On top of a pool robot the pump blows its water out through a round hole. The cover over it must let the jet pass, keep fingers off the propeller and come off for cleaning.

From the hole's centre:
- Recess 114 × 72 mm, 2.5 mm deep, corner radius 9 mm; the cover finishes flush.
- In the recess' 2.5 mm floor: a 65 mm outlet, and two slots from x −54.5 to −48.5, each 11 mm wide, at y ±16.
- At x 44, y 6 a quarter-turn lock with an 8 mm shank presses down through an 18 mm sponge washer. The washer is squeezed to 2 mm, its top 0.8 mm above flush.
- A 12 mm test finger must not pass; open area at least 1,800 mm².
- Jet load 10 N outward.
- Once unlocked, a fingertip lifts it.
- Full sun, chlorinated water; 30,000 a year.

With a lock on one side only, the other side must hold itself. Two hooks, 10 mm wide, tip into the slots and catch under the recess' floor; the cover then swings down. The lock carries about 10 × 55/99 = 5.6 N of the jet.

ASA keeps its colour and toughness in the sun. The plate is injection moulded, 113.4 × 71.4 × 2.5 mm, with 0.3 mm of gap all round. One slide forms the hooks.

The grille is a honeycomb with 1.6 mm bars. Its holes are 9.9 mm across flats and 11.4 across corners, so a 12 mm finger stops, yet about 2,240 mm² stays open. Slivers at the rim are left solid.

At the lock an 8.4 mm hole has an 18.4 mm seat, 1.2 mm deep, which with the 0.8 mm above gives the washer its 2 mm. A 16 mm wide notch at that end is undercut by 3 mm to give a fingernail a lip.

CAD program (FreeCAD, mm):

```python
"""Outlet cover. Hooked in at the left, swung down and locked at the right."""

import math
import FreeCAD as App
import Part
from FreeCAD import Vector

WALL = 2.5
GAP = 0.3  # between mouldings that lie side by side
OUTLET_HALF = 57
OUTLET_L = 72
OUTLET_D = 65
LOCK_AT = (44, -66)
LOCK_PAD_D = 18
LOCK_PAD_SEAT = 1.2
OUTLET_HOOKS = (-16, 16)
LOCK_SHANK = 8
PUMP_Y = -72


def polar(r, degrees, centre=(0, 0)):
    return (centre[0] + r * math.cos(math.radians(degrees)), centre[1] + r * math.sin(math.radians(degrees)))


def prism(points, way):
    """A closed polygon drawn along a vector."""
    return Part.Face(Part.makePolygon(points + points[:1])).extrude(way)


def block(x, y, z, r):
    """A box between these limits; r rounds the edges along z."""
    box = Part.makeBox(x[1] - x[0], y[1] - y[0], z[1] - z[0], Vector(x[0], y[0], z[0]))
    upright = [e for e in box.Edges if e.BoundBox.XLength < 0.01 and e.BoundBox.YLength < 0.01]
    return box.makeFillet(r, upright)


half_x = OUTLET_HALF - GAP
half_y = OUTLET_L / 2 - GAP
cover = block((-half_x, half_x), (-half_y, half_y), (0, WALL), 9 - GAP)

cell = 11.5
disc = Part.makeCylinder(OUTLET_D / 2 - 1.5, WALL)
corner_r = (cell / 2 - 0.8) / math.cos(math.radians(30))
grille = []
for column in range(7):
    for row in range(7):
        centre = ((column - 3) * cell * math.sqrt(3) / 2, (row - 3.25 + 0.5 * (column % 2)) * cell)
        corners = [Vector(*polar(corner_r, 60 * k, centre), 0) for k in range(6)]
        hole = prism(corners, Vector(0, 0, WALL)).common(disc)
        if hole.Volume >= 14 * WALL:
            grille.append(hole)
cover = cover.cut(Part.makeCompound(grille))

x = -OUTLET_HALF + 2.7
profile = [(x, 1), (x, -2.6), (x - 1.8, -3.2), (x - 1.8, -4.2), (x + 0.3, -5.2), (x + 1.8, -5.2), (x + 2, 1)]
hooks = [prism([Vector(u, y - 5, v) for u, v in profile], Vector(0, 10, 0)) for y in OUTLET_HOOKS]
cover = cover.multiFuse(hooks).removeSplitter()

lock_x, lock_y = LOCK_AT[0], LOCK_AT[1] - PUMP_Y
cover = cover.cut(Part.makeCylinder((LOCK_SHANK + 0.4) / 2, 5, Vector(lock_x, lock_y, -1)))
cover = cover.cut(Part.makeCylinder((LOCK_PAD_D + 0.4) / 2, LOCK_PAD_SEAT, Vector(lock_x, lock_y, WALL - LOCK_PAD_SEAT)))

# finger notch with a lip
cover = cover.cut(block((OUTLET_HALF - 6, 70), (-25, -9), (-1, 4), 3))
cover = cover.cut(block((OUTLET_HALF - 9, 70), (-25, -9), (-1, 1.1), 3))

result = cover.removeSplitter()
Part.show(result)
```
